Between a thin steel shaft and a replaceable propeller we need a coupling, 240,000 a year.

Heights are from the top face of the shaft's upper bearing. The shaft is 1.47 mm across and ends at 4.8 mm, with a flat 0.2 mm deep over its last 2.5 mm. Its length and position scatter by some tenths. Pressing this part on must set 0.3 mm of total end float, so only a feeler on the bearing may stop it.

The propeller's hub has a socket 3.7 mm wide at the foot, narrowing upward by 0.6° a side. From 5.4 mm up it has two flats 2.9 mm apart, and its roof is at 9.5 mm. A 1.4 mm screw comes down through the roof and reaches 3.1 mm below it.

Lift is 0.2 N and torque 2.1 mN m. A repairer must be able to get the shaft out again.

The part has to grip steel, take a thread-forming screw and weigh little. Acetal does all three, and injection moulding gives the flats and bores directly.

The shaft's bore is 1.42 mm, held to ±0.035 mm. On a 1.47 mm shaft it is 0.015 to 0.085 mm tight, which matters because only this fit holds the lift. A flat inside the bore meets the shaft's flat and carries the torque.

The bore runs 0.8 mm past the shaft's end, and the flat's step has the same room. The part therefore stops on the feeler and not on the shaft.

Outside it is 3.6 mm at the foot and tapers with the socket. Two flats 2.8 mm apart drive the hub with 0.1 mm of play. The top supports the hub's roof, so the screw clamps the propeller there.

The screw's 1.1 mm pilot opens into the shaft's bore. A 0.8 mm pin through it pushes the shaft out.

CAD program (FreeCAD, mm):

```python
"""Propeller adapter. Pressed on against a feeler on the upper bush, which sets the end float. To change a gear or motor, a pin through the screw's hole pushes the shaft out again.
The top face of the upper bush, from which the brief measures, is at z = 28.8. The part is drawn in the middle of its end float, with its foot 0.15 above that face."""

import math
import FreeCAD as App
import Part
from FreeCAD import Vector

PILOT = 1.1
BOSS_TOP = 28.4
SHAFT_D = 1.47
SHAFT_Z = 11.6
SHAFT_L = 22
FLAT_DEPTH, FLAT_L, ADAPTER_BORE = 0.2, 2.5, 1.42       # the upper end, in the adapter
SHAFT_TOP = SHAFT_Z + SHAFT_L
FLANGE_T = 0.4
END_FLOAT = 0.3                                         # set by a feeler under the adapter as that is pressed on
ADAPTER_D, ADAPTER_FLATS, ADAPTER_SHOULDER, ADAPTER_TOP = 3.6, 2.8, 34, 38.3
ADAPTER_ROOM = 0.8                                      # over the shaft's end and the step of its flat, so that only the feeler stops the adapter
HUB_FOOT = BOSS_TOP + FLANGE_T + END_FLOAT / 2


def lean(height, angle):
    return abs(height) * math.tan(math.radians(angle))


def bore(d, mouth, floor, lead):
    """A plain hole with a lead-in at its mouth."""
    way = math.copysign(1, floor - mouth)
    axis = Vector(0, 0, way)
    lead_in = Part.makeCone(d / 2 + lead, d / 2, lead, Vector(0, 0, mouth), axis)
    hole = Part.makeCylinder(d / 2, abs(floor - mouth) - lead, Vector(0, 0, mouth + way * lead), axis)
    return lead_in.fuse(hole)


def rib(x0, x1, y0, y1, tip, root, angle):
    """A drafted block, x0 to x1 by y0 to y1 at its tip."""
    (x0, x1), (y0, y1) = sorted((x0, x1)), sorted((y0, y1))
    outlines = []
    for z, out in ((tip, 0), (root, lean(root - tip, angle))):
        corners = [
            Vector(x0 - out, y0 - out, z),
            Vector(x1 + out, y0 - out, z),
            Vector(x1 + out, y1 + out, z),
            Vector(x0 - out, y1 + out, z),
        ]
        outlines.append(Part.makePolygon(corners + corners[:1]))
    return Part.makeLoft(outlines, True, True)


def adapter_body():
    """The adapter's outside, with two driving flats above its shoulder."""
    height = ADAPTER_TOP - HUB_FOOT
    body = Part.makeCone(ADAPTER_D / 2, ADAPTER_D / 2 - lean(height, 0.6), height, Vector(0, 0, HUB_FOOT))
    body.rotate(Vector(0, 0, 0), Vector(0, 0, 1), 90)   # the cone's seam runs up to a flat, clear of the top edges
    return body.cut([rib(-3, 3, s * ADAPTER_FLATS / 2, s * 3, ADAPTER_SHOULDER, ADAPTER_TOP + 1, 0.6) for s in (1, -1)])


floor = SHAFT_TOP + ADAPTER_ROOM
shaft_room = bore(ADAPTER_BORE, HUB_FOOT, floor, 0.2)
shaft_flat = Part.makeBox(SHAFT_D / 2 + FLAT_DEPTH, 2 * SHAFT_D, FLAT_L + 1,
                          Vector(SHAFT_D / 2 - FLAT_DEPTH, -SHAFT_D, floor - FLAT_L))
shaft_room = shaft_room.cut(shaft_flat)

adapter = adapter_body()
top_edges = [e for e in adapter.Edges if e.CenterOfMass.z > ADAPTER_TOP - 0.01]
adapter = adapter.makeChamfer(0.2, top_edges)
adapter = adapter.cut(shaft_room).cut(bore(PILOT, ADAPTER_TOP, floor, 0.15))

result = adapter
Part.show(result)
```
